The side wall of a robot's plastic skirt has six sloping slots as dark navy accents. Design what closes them from inside, so that they look navy and spilt drinks stay out.

Positions are in mm, rearward of the spine and above the floor, as seen from the side. Each slot is given by the centres of its rounded ends, then its width:
- (58, 616) to (−28, 581), 8
- (73, 567) to (−40, 526), 8
- (84, 522) to (−49, 468), 10
- (98, 466) to (−62, 408), 12
- (110, 407) to (−84, 345), 16
- (120, 346) to (−104, 274), 22

The wall's inner face is straight fore and aft. From top to bottom it bulges toward the inside of the robot, with a radius of about 2,289 mm. It also leans outward toward the floor, by about 4° off upright at the top slot and 13° at the lowest. Allow at least 5 mm of lap round every slot for a seal. There is no load beyond a poking finger. Both sides need one: 300 a year.

One sheet behind all six slots is a single piece to cut and place, where strips would be six. I use 2 mm ABS in navy, so the colour goes right through and a scratch in a slot does not show.

The slots get longer toward the floor, and the outline follows them: about 304 mm wide at the foot, 104 mm at the top and 376 mm high. Its middle sits 14 mm behind the spine. That laps every slot by 5 mm or more.

The blank is cut flat on a router, since ABS melts under a laser and gives off poisonous fumes. Measured along the leaning wall it is about 380 mm long. Over this height the curve is only about 8 mm deep, and the surface strain is 1/2,290, or 0.04%. That is so little that a rolled sheet would spring flat again, so it is bent onto the wall as it is glued. This takes only 1 to 2 N at each end: tape holds the sheet until the adhesive has set, and the pull that stays on the bond is slight.

The sheet is bedded in a 1.5 mm bead of elastic adhesive all round each slot, which keeps spilt drinks out. The program draws it close on the wall, with a gap of 0.1 mm.

CAD program (CadQuery, mm):

```python
"""Flank liner. It lies inside the left flank. Here y = 0 is its own middle, which sits 14 mm behind the spine; z is the height above the floor."""

import math
import cadquery as cq

GLUE = 0.1
BASE_TOP = 188
BASE_HALF = 250
LINER_T = 2
SKIRT_WALL, SKIRT_TOP = 4, 646
SKIRT_SIDE = [(198, BASE_TOP), (154, 390), (125, SKIRT_TOP)]
FLANK_LINER = [(152, 254), (52, 630)]


def arc_through(points):
    """Centre and radius of the circle through three points."""
    arc = cq.Edge.makeThreePointArc(*[cq.Vector(*p) for p in points])
    center = arc.arcCenter()
    return (center.x, center.y), arc.radius()


(x, z), r = arc_through(SKIRT_SIDE)
r += SKIRT_WALL + GLUE + LINER_T / 2
(wide, low), (narrow, high) = FLANK_LINER


def face_points(offset):
    """Three points of the arc that runs at an offset outside the middle line."""
    scale = (r + offset) / r
    return [
        (x - math.sqrt(r * r - (z - at) ** 2) * scale, z + (at - z) * scale)
        for at in (low, (low + high) / 2, high)
    ]


outer = face_points(LINER_T / 2)
inner = face_points(-LINER_T / 2)

outline = (
    cq.Workplane("YZ")
    .polyline([
        (-wide, low - LINER_T),
        (wide, low - LINER_T),
        (narrow, high + LINER_T),
        (-narrow, high + LINER_T),
    ])
    .close()
    .extrude(BASE_HALF, both=True)
)

result = (
    cq.Workplane("XZ")
    .moveTo(*outer[0])
    .threePointArc(outer[1], outer[2])
    .lineTo(*inner[2])
    .threePointArc(inner[1], inner[0])
    .close()
    .extrude(wide + 1, both=True)
    .intersect(outline)
)
```
